Insulates a live resistance winding from the earthed aluminium case round it, as a second barrier outside a filling of sand.

- Case cavity: 50 x 20 mm with 2 mm inside corners.
- It is wrapped round the insert before that slides into the case. The end plates of the insert are 48.2 x 18.6 mm, and the insert is 110 long.
- Live parts: two coils on centres 29 apart, up to 14.6 mm in diameter over their end bands, and one bare 1.5 mm wire that crosses between them through the middle of the cavity. At the other end two bare 1.5 mm leads leave between the coils, 6.5 mm either side of the middle, with crimp splices 3.3 mm in diameter that start inside the end plate.
- 785 V in service, 3 kV in test.
- The heat of 100 W must pass through it; the case reaches 250 °C and the inside is hotter.
- Over the insert's full length, no bare case wall may lie within 5 mm of a live part.

Heat rules out plastic film, so I use flexible mica. At 0.5 mm it is a thin step in the heat path, still folds, and leaves 49 x 19 mm inside, which the end plates enter with play. The 3 kV test has to prove it together with the sand.

It is a single sheet, laser cut to 110 mm long and folded round a warm mandrel to the cavity's 2 mm corners. One sheet means one seam, left 1 mm open so that the edges never overlap and jam in the case.

The seam is the weak line, so it runs down the middle of a broad wall, between the coils. There the end bands are about 10 mm away and the crossing wire just over 9 mm, all of it sand. The splices on the leads are about 10 mm away too, with the ceramic end plate between. Opposite a coil, an open seam would have had only 2.2 mm of sand behind it at the bands.

The model, in OpenSCAD:

```openscad
// Mica liner. Flexible mica, wrapped round cores and seats; its seam lies midway between the coils.

$fn = 96;

case_w = 60;
case_d = 30;
case_wall = 5;
cavity_r = 2;
cavity_w = case_w - 2 * case_wall;
cavity_d = case_d - 2 * case_wall;
liner_t = 0.5;
liner_seam = 1;
seat_l = 4;
core_l = 102;
insert_l = core_l + 2 * seat_l;
eps = 0.01;

module rounded_rectangle(w, d, r) {
    offset(r = r)
        square([w - 2 * r, d - 2 * r], center = true);
}

module liner() {
    linear_extrude(height = insert_l)
        difference() {
            rounded_rectangle(cavity_w, cavity_d, cavity_r);
            rounded_rectangle(cavity_w - 2 * liner_t, cavity_d - 2 * liner_t, cavity_r - liner_t);
            translate([-liner_seam / 2, -cavity_d / 2 - eps])
                square([liner_seam, cavity_d / 2 + eps]);
        }
}

liner();
```
